- Lid of an upright camera column on a firefighting robot. It is opened by hand for service, without tools for small screws.
- Datum: the column's top rim; depths run down from it, in mm.
- The column is of 304 stainless steel, 138 outside. Its mouth narrows from 134.6 to 132.4 over the first 3, stays smooth to 6.5, and has an M132 × 1.5 internal thread from there to 19.
- Electronics inside reach up to 19 below the rim, within 50 of the axis. No lead is fixed to the lid.
- Must keep out hose water from any side (IP65), in soot and sun.
- Yearly number: 100.

A screwed lid needs no small screws that could be lost on a fireground, and since no lead hangs on it, it can simply be turned off.

The thread is M132 × 1.5 and ends 17 mm below the rim, 2 mm above the electronics. Its run-out does a second job: a groove 129.4 mm in diameter, from 3 to 6 mm down, holds an O-ring with a 2 mm cord. Against the 132.4 mm land the gap is 1.5 mm, so the cord is squeezed by a quarter. The seal lies above the thread, and keeps the water off it.

The skirt is bored to 118 mm. That saves weight and leaves 5.7 mm of wall at the groove. The top is 12 mm thick and as wide as the column, 138 mm, with a 2 mm chamfer. The hand turns it by its 10 mm high rim.

It is 304, which stands hose water and can be polished so that soot washes off, and it is turned from bar. The column is 304 too, and two dry threads of this steel can gall and seize, so that no hand would turn the lid off. Before each fitting, the thread must therefore be wiped clean and coated with anti-seize paste, and the O-ring with silicone grease.

CAD program (CadQuery, mm):

```python
"""Column cap."""

import cadquery as cq

COLUMN_D = 138
RING_LEAD = (2.2, 3)  # an O-ring's lead-in of 20 degrees: so much wider, and so long

CAP_GROOVE, CAP_DEPTH = (RING_LEAD[1], RING_LEAD[1] + 3), 17  # from a screw cap's shoulder


def screw_cap(d, thread, high, bore, floor):
    """A screw cap: the thread points to -z, and its relief is the O-ring's groove, which lies behind the tube's lead-in."""
    near, far = CAP_GROOVE
    head = cq.Workplane("XY").circle(d / 2).extrude(high).faces(">Z").edges().chamfer(2)
    plug = cq.Workplane("XY").circle(thread / 2).extrude(-CAP_DEPTH).faces("<Z").edges().chamfer(1)
    groove = (
        cq.Workplane("XY", origin=(0, 0, -far))
        .circle(d / 2)
        .circle((thread - 2.6) / 2)
        .extrude(far - near)
    )
    recess = cq.Workplane("XY", origin=(0, 0, -CAP_DEPTH)).circle(bore / 2).extrude(CAP_DEPTH - floor)
    return head.union(plug.cut(groove)).cut(recess)


# Lid and column are both of 304, which can gall: the thread is coated with anti-seize paste before each fitting
cap = screw_cap(COLUMN_D, 132, 10, 118, 2)

result = cap
```
